Cooling water passes between the halves of a robot tool changer through self-closing couplings. This is the fixed male body on the robot's side, with a sprung poppet inside. Heights are from its seat in the aluminium block.

- Block: M30x1.5 thread, 11 mm deep, with an O-ring at its mouth. The seat lies 4 mm deep in a 48 mm recess.
- Poppet: closes upward on a cone of 20 degrees per side, 20 mm across at the small end. Its widest part is 23.1 mm. It opens by 7 mm and is pushed shut by 145 N.
- Partner: a socket with a 30 mm bore, its face at height 12 when coupled. The nose enters it by 8 mm and may sit 0.5 mm off centre. It seals end-on against an O-ring of 22.5 mm inside and 2 mm cord.
- The passage past the open poppet should be no tighter than a 10 mm hole.
- 10 bar; it must come out with a spanner.
- 600 a year.

Since a spanner must turn it, I start from hexagon bar: stainless steel 303, 35 mm across flats, sawn and turned from both ends. The hexagon stands 7.5 mm out of the block's recess.

Above it the nose is 29 mm across, which gives the 0.5 mm of float in the 30 mm bore. It is 8.5 mm long, so the hexagon stops 0.5 mm short of the socket when coupled.

Between its chamfers the end face is a flat ring from 20.6 to 28 mm across. The partner's O-ring stays on this flat even when the nose sits 0.5 mm off centre.

Inside, the 20 degree cone runs from the 20 mm mouth to a 25.4 mm bore. Round the poppet's widest part that leaves 89 mm², more than the 79 of a 10 mm hole. The wall is thinnest at the thread's undercut, 1.2 mm, where 10 bar gives only 1 MPa x 12.7 / 1.2 = 11 MPa.

CAD program (CadQuery, mm):

```python
"""Water nose. Z = 0 is the ledge that its block is screwed to, 4 mm below the nose's seat."""

import math
import cadquery as cq


def tan(angle):
    return math.tan(math.radians(angle))


master_ledge, tool_ledge = 23, 17  # depth of the ledges that carry the blocks, in the robot's half and the tool's
ledge_to_ledge = master_ledge + tool_ledge
water_seat = 4
valve_travel = 8
socket_face = 24
nose_tip = ledge_to_ledge - socket_face + valve_travel
nose_af = 35
nose_d = 29
valve_mouth = 20
valve_room = 25.4
valve_thread_start, valve_thread_end = -5, 1.5  # an outside thread along Z, from its tip
valve_tail = [(13.9, water_seat), (13.9, valve_thread_end), (15, valve_thread_end), (15, valve_thread_start, 1), (valve_room / 2, valve_thread_start, 0.3)]
seat_angle = 20
nose_hex_top = 15.5
seat_z = nose_tip - 1


def nose_seat(z):
    return valve_mouth / 2 + (seat_z - z) * tan(seat_angle), z


nose_profile = [nose_seat(seat_z - (valve_room - valve_mouth) / 2 / tan(seat_angle)), nose_seat(seat_z), (valve_mouth / 2, nose_tip, 0.3), (nose_d / 2, nose_tip, 0.5),
                (nose_d / 2, nose_hex_top), (nose_af / 2 - 0.5, nose_hex_top), (20.5, nose_hex_top - 2), (20.5, water_seat), *valve_tail]


def chamfered(profile):
    """A turned outline with each (radius, z, chamfer) corner cut off."""
    points = []
    for k, (r, z, *size) in enumerate(profile):
        for other in (profile[k - 1], profile[(k + 1) % len(profile)]) if size else ():
            part = size[0] / math.dist((r, z), other[:2])
            points.append((r + (other[0] - r) * part, z + (other[1] - z) * part))
        if not size:
            points.append((r, z))
    return points


def turned(profile):
    return cq.Workplane("XZ").polyline(chamfered(profile)).close().revolve(360, (0, 0, 0), (0, 1, 0))


def hexagon(across_flats, z):
    return cq.Workplane("XY", origin=(0, 0, z)).polygon(6, across_flats / math.cos(math.radians(30)))


nose = turned(nose_profile).intersect(
    hexagon(nose_af, valve_thread_start).extrude(nose_tip - valve_thread_start)
)

result = nose
```
